Requirements for an adapter between the tail of a servo and the next piece of a robot's arm. Datum: the plane of the servo's lug tips, on its centreline; z away from the servo, x parallel to its output axis, mm.

- Servo lugs: outer faces at x ±16. Captive M2 nuts at y ±8, z −2.5, bearing 1.5 inside those faces.
- Next piece: a flat face across z, fixed by M2 screws at (±8, 0) and (0, ±8). Depending on the piece, nuts or Ø4 screw heads lie on the servo's side.
- Load: 1.62 N m about x when the following joint stalls.
- A pupil fits it with a screwdriver, and may take it off often.
- Indoor use, 20,000 a year.

A shallow channel does the job: a 3 mm web lies on the lug tips and two 3 mm flanges straddle the lug faces. Screws through the flanges then pull straight into the captive nuts.

The stall torque is shared by two flanges, each with screws 16 mm apart: 1.62 N m / (2 × 16 mm) = 51 N a screw. Under each head 1.3 mm of flange remains, which gives 51 / (2 × 1.3) = 20 MPa of bearing pressure, at stall only. The flanges are cut down between the screws into two ears.

Four hexagonal pockets in the web, 4.1 mm across and 1.4 mm deep, stop nuts from turning and also accept round screw heads. One plate therefore serves whichever piece comes next. I mould it in PC-ABS, with the web's holes along the mould's opening and slides for those in the flanges.

The part in FreeCAD (millimetres):

```python
"""End plate. The next piece lies against z = 0 and the servo's lug tips against z = 3: here z runs toward the servo, opposite to the brief's."""

import math
import FreeCAD as App
import Part
from FreeCAD import Vector

DRAFT = 0.6
GRID = 8  # radius of the web's hole circle, and distance of the flange screws from the middle
CROSS = [(GRID, 0), (0, GRID), (-GRID, 0), (0, -GRID)]
M2_HOLE = 2.2
M2_SEAT = 4.4
M2_POCKET = 4.1
SIDES = (-1, 1)
CASE_Z = 16
LUG_REACH = 2.5
AXLE_HOLE = 8
PLATE, PLATE_HALF, PLATE_FLOOR, FLANGE_FLOOR, FLANGE_H = 3, 12.5, 1.6, 1.3, 8.8
PLATE_OUT = CASE_Z + PLATE
LUG_RISE = PLATE + LUG_REACH


def hexagon(across, x, y):
    radius = across / 2 / math.cos(math.radians(30))
    angles = [math.radians(60 * i) for i in range(6)]
    return [(x + radius * math.cos(a), y + radius * math.sin(a)) for a in angles]


def symmetric(*corners):
    """The outline whose right half runs through the corners."""
    return [*corners, *[(-u, v) for u, v in reversed(corners)]]


def prism(outline, start, end, along="Z"):
    """Extrudes an outline between two places on an axis.
    The outline's coordinates are (y, z) along X, (x, z) along Y and (x, y) along Z."""
    if along == "X":
        points = [Vector(start, u, v) for u, v in outline]
        way = Vector(end - start, 0, 0)
    elif along == "Y":
        points = [Vector(u, start, v) for u, v in outline]
        way = Vector(0, end - start, 0)
    else:
        points = [Vector(u, v, start) for u, v in outline]
        way = Vector(0, 0, end - start)
    return Part.Face(Part.makePolygon(points + points[:1])).extrude(way)


def web_holes(places, floor, thick, centre=AXLE_HOLE):
    """Kit holes whose pockets take a screw's head or a nut."""
    holes = [Part.makeCylinder(centre / 2, thick)]
    for x, y in places:
        holes.append(Part.makeCylinder(M2_HOLE / 2, thick, Vector(x, y, 0)))
        holes.append(prism(hexagon(M2_POCKET, x, y), floor, thick + 0.5))
    return holes


def channel(flange, holes):
    """A web with two flanges that straddle a servo's lugs."""
    section = symmetric(
        (PLATE_OUT - 2, 0),
        (PLATE_OUT, 2),
        (PLATE_OUT, PLATE + 7),
        (CASE_Z + 7 * math.tan(math.radians(DRAFT)), PLATE + 7),
        (CASE_Z, PLATE),
    )
    body = prism(flange, -PLATE_OUT, PLATE_OUT, "X").common(prism(section, -20, 20, "Y"))
    for side in SIDES:
        out = Vector(side, 0, 0)
        for y in holes:
            start = CASE_Z - 0.5
            body = body.cut(Part.makeCylinder(M2_HOLE / 2, PLATE_OUT - start, Vector(side * start, y, LUG_RISE), out))
            start = CASE_Z + FLANGE_FLOOR
            body = body.cut(Part.makeCylinder(M2_SEAT / 2, PLATE_OUT - start, Vector(side * start, y, LUG_RISE), out))
    return body


def make_end_plate():
    ear = FLANGE_H - 0.3
    flange = symmetric((PLATE_HALF, 0), (PLATE_HALF, PLATE), (PLATE_HALF - 0.1, 6), (10, ear), (6, ear), (3.2, 5))
    plate = channel(flange, (-GRID, GRID))
    for hole in web_holes(CROSS, PLATE_FLOOR, PLATE):
        plate = plate.cut(hole)
    return plate.removeSplitter()


result = make_end_plate()
Part.show(result)
```
